- Joins the centre contacts of two phono jacks, so that an audio signal passes when nothing else is plugged in.
- Datum: the plane of the jacks' mouths. Jack centres are 14 mm apart, axes parallel.
- Each jack takes a 3.2 mm pin in a hole 12 mm deep, and holds it by sprung contacts.
- An insulating grip will be moulded round the part in front of the mouths. It may be up to 20 mm wide, 10.5 high and 5 thick, and must not pull off.
- Pushed in and pulled out by hand, many times; line-level signal, negligible current.
- Dry indoor air; contact must stay good for years.
- 12,000 a year, four to a product.

Two turned pins on a strap would need two joints. One bent wire has none, and 3.2 mm wire already has the diameter that the contacts want. I use C260 brass, which bends well, and nickel plate it against tarnish.

The legs are 14 mm apart and go 9 mm into the jacks, which leaves 3 mm to the bottom of the holes. Their tips have a 0.6 mm chamfer to open the contacts.

The crossbar's centre is 6.5 mm in front of the mouths. This leaves 4.9 mm under the bar for grip material, which locks the grip on, and 2.4 mm above it within the 10.5 mm. The bends have a 4 mm radius at the wire's centre, 2.4 mm inside, with 6 mm of straight bar between them. The wire is about 42 mm long before bending.

CAD program (FreeCAD, mm):

```python
"""Link pin. A U of 3.2 mm wire for two phono jacks; z = 0 at the jacks' mouths."""

import math

import FreeCAD as App
import Part
from FreeCAD import Vector

LINK_SPAN = 14
PHONO_PIN = 3.2
WINDOW_H = 6.5
LINK_PIN_L = 9
LINK_TIP = 0.6
LINK_BEND = 4

x_leg = LINK_SPAN / 2
x_bend = x_leg - LINK_BEND
z_bend = WINDOW_H - LINK_BEND
d = LINK_BEND * math.sqrt(0.5)

start = Vector(-x_leg, 0, -LINK_PIN_L)
p1 = Vector(-x_leg, 0, z_bend)
p2 = Vector(-x_bend, 0, WINDOW_H)
p3 = Vector(x_bend, 0, WINDOW_H)
p4 = Vector(x_leg, 0, z_bend)
end = Vector(x_leg, 0, -LINK_PIN_L)

path = Part.Wire([
    Part.LineSegment(start, p1).toShape(),
    Part.Arc(p1, Vector(-x_bend - d, 0, z_bend + d), p2).toShape(),
    Part.LineSegment(p2, p3).toShape(),
    Part.Arc(p3, Vector(x_bend + d, 0, z_bend + d), p4).toShape(),
    Part.LineSegment(p4, end).toShape(),
])

profile = Part.Wire([Part.makeCircle(PHONO_PIN / 2, start)])
wire = path.makePipeShell([profile], True, False, 1)

tips = [e for e in wire.Edges if e.CenterOfMass.z < -LINK_PIN_L + 0.01]
result = wire.makeChamfer(LINK_TIP, tips)

Part.show(result)
```
